- 80,000 a year: four in each pool robot, one under every track wheel.
- It gives the wheel a round surface to run on, because the fixed stub is a cross of ribs round a core of Ø10.
- Datum: the stub's shoulder, u = 0, outward positive (mm).
- Stub: ribs 2.6 thick, 17.5 long; one spans 17 across, the other 19 as far as u = 14. All taper by 0.6° a side.
- Wheel, acetal: bore Ø22.3 at u = 2, narrowing to 22.0 at u = 17, where its hub ends.
- Retaining disc: lies against u = 17.5. Two lugs, 2.2 thick, reach 3 inward in line with the wider rib, between radii 6.2 and 9.2, and must be kept from turning.
- Radial load about 300 N in a jam; 35 rpm, both ways.
- Pool water with sand, no grease.

Rib ends only 2.6 mm thick would cut into anything that turned on them. So the bushing stays still on the stub and the wheel turns on the bushing.

HDPE runs on acetal with water alone and doesn't swell. The load is light: 300 N on 22 x 15 mm is 0.9 MPa.

The bore is round, 17.35 mm at the shoulder, with two keyways 19.15 mm across. They take the wider rib, and at the outer end the disc's lugs as well, so one feature stops both from turning. Bore and outside taper by 0.6°, as stub and wheel do, which keeps the play even: 0.15 mm on the wider rib and 0.3 mm in the wheel. The narrower rib sets the bore: its square corners lie on a circle of 17.2 mm at the shoulder, so a bore of 17.15 mm, sized on the rib's 17 mm alone, would be 0.05 mm too tight and bind about 2 mm short of home. At 17.35 mm there is 0.15 mm of play there too. A flange, 1.7 mm thick, keeps the wheel off the shoulder, and 0.8 mm of end play is left between flange and disc.

It is injection moulded on a single keyed core pin and parted at the flange. The wall is about 2.3 mm, and 1.4 mm behind the keyways.

The model, in build123d:

```python
"""Wheel bushing. Its keyways take the stub's wider rib and the disc's lugs.

The stub's shoulder, u = 0 in the brief, lies at z = 16.5 here; outward is +z.
"""

import math
from build123d import *

DRAFT, CORE_DRAFT = 0.75, 0.6


def lean(height, draft=DRAFT):
    return height * math.tan(math.radians(draft))


WEB_FROM = 18.5
BUSHING_D, STUB_D, STUB_KEY, STUB_RIB, STUB_SHOULDER, STUB_TO = 22, 17, 19, 2.6, 16.5, 34


def disc(d):
    return Face(Wire.make_circle(d / 2))


def oblong(w, h, r=0):
    with BuildSketch() as s:
        RectangleRounded(w, h, r) if r else Rectangle(w, h)
    return s.face()


def drawn(outline, start, end, draft=DRAFT):
    """The outline drawn from height start to end, narrowing by the draft."""
    base = outline.translate((0, 0, start))
    if not draft:
        return Solid.extrude(base, (0, 0, end - start))
    tip = base.outer_wire().offset_2d(-lean(abs(end - start), draft), kind=Kind.INTERSECTION)
    return Solid.make_loft([base.outer_wire(), tip.translate((0, 0, end - start))], ruled=True)


def pad(outline, start, end, at=((0, 0),), on=Plane.XY, draft=DRAFT, mode=Mode.ADD):
    """A drafted extrusion at each place (x, y or x, y, turn) on the plane."""
    solid = drawn(outline, start, end, draft)
    add([solid.moved(on.location * Location((p[0], p[1], 0), p[2] if len(p) > 2 else 0)) for p in at], mode=mode)


def pocket(outline, start, end, at=((0, 0),), on=Plane.XY, draft=DRAFT):
    pad(outline, start, end, at, on, draft, Mode.SUBTRACT)


def turned(*points, mode=Mode.ADD, at=(0, 0)):
    """A profile of (radius, height) revolved about z."""
    with BuildSketch(Plane.XZ.shift_origin((0, 0, 0))) as s:
        Polygon(*points, align=None)
    revolve(s.sketch.translate((*at, 0)), Axis((*at, 0), (0, 0, 1)), mode=mode)


tip = BUSHING_D / 2 - lean(STUB_TO - WEB_FROM, CORE_DRAFT)
with BuildPart() as p:
    turned((0, STUB_SHOULDER), (12.7, STUB_SHOULDER), (12.7, WEB_FROM - 0.3), (BUSHING_D / 2, WEB_FROM - 0.3),
           (tip, STUB_TO - 0.8), (tip - 0.4, STUB_TO), (0, STUB_TO))
    pocket(disc(math.hypot(STUB_D, STUB_RIB) + 0.15), STUB_SHOULDER, STUB_TO, draft=CORE_DRAFT)  # clears the narrower rib's square corners
    pocket(oblong(STUB_KEY + 0.15, STUB_RIB + 0.2), STUB_SHOULDER, STUB_TO, draft=CORE_DRAFT)

result = p.part
```
